We need 100 pins a year on which the sprung wheel arms of a small indoor vehicle swing 3° each way. Measured from the outer face of the pivot block, the pin crosses two jaws, each 9.9 mm thick with a 16 mm bore, that stand 25.2 mm apart, so the block ends at 45 mm; between them turn two bronze bushes with a 16.04 mm bore, together filling nearly the whole gap. The overhung wheel puts up to 60 Nm of tilt and 800 N across the pin, which must go in from the outer side, stay put without tools holding it, and come out again for service.

Tilt governs here, not shear. The jaws' middles are 35 mm apart, so 60 Nm become 1,710 N at each, acting about 11 mm from the bushes' middles. With half of the 800 N added, the pin bends under 23 Nm, and a 16 mm section carries that at about 60 MPa. C45 bar takes it without hardening.

The pin is turned to 15.96 mm, which slips through block and bushes by hand. A head 22 mm across and 4 thick stops it at the outer face. At the far end a groove 12 mm in diameter and 1.35 wide starts 0.1 mm beyond the block and takes a standard 1.3 mm spring clip. The groove lies outside the jaws, so the bending never reaches it. A 0.8 mm chamfer leads the pin in. It is blackened, which adds next to nothing to the fit.

The part in build123d (millimetres):

```python
"""Pivot pin."""

import math
from functools import cache
from build123d import *

PIN_D = 16
BLOCK = (44, 45, 45)
SLIP = 0.02


def outline(points, plane=Plane.XY):
    """A closed outline; a third number rounds that corner."""
    with BuildSketch(plane) as sketch:
        with BuildLine():
            Polyline(*[p[:2] for p in points], close=True)
        make_face()
        for x, y, r in (p for p in points if len(p) == 3):
            fillet(sketch.vertices().sort_by_distance((x, y, 0))[0], r)
    return sketch.sketch


def chamfered(points):
    """A lathe profile (r, z); a third number chamfers that corner."""
    out = []
    for before, p, after in zip(points[-1:] + points[:-1], points, points[1:] + points[:1]):
        if len(p) == 2:
            out.append(p)
            continue
        for q in (before, after):
            f = p[2] / math.dist(p[:2], q[:2])
            out.append((p[0] + (q[0] - p[0]) * f, p[1] + (q[1] - p[1]) * f))
    return out


def section(points):
    return outline(chamfered(points), Plane.XZ)


def turned(points):
    with BuildPart() as part:
        revolve(section(points), Axis.Z)
    return part.part


def pivot_pin_profile():
    r, z = PIN_D / 2 - SLIP, -BLOCK[1] - 0.1
    return [(0, z - 4.5), (r, z - 4.5, 0.8), (r, z - 1.35), (6, z - 1.35), (6, z), (r, z), (r, 0), (11, 0), (11, 4, 0.5), (0, 4)]


@cache
def make_pivot_pin():
    return turned(pivot_pin_profile())


result = make_pivot_pin()
```
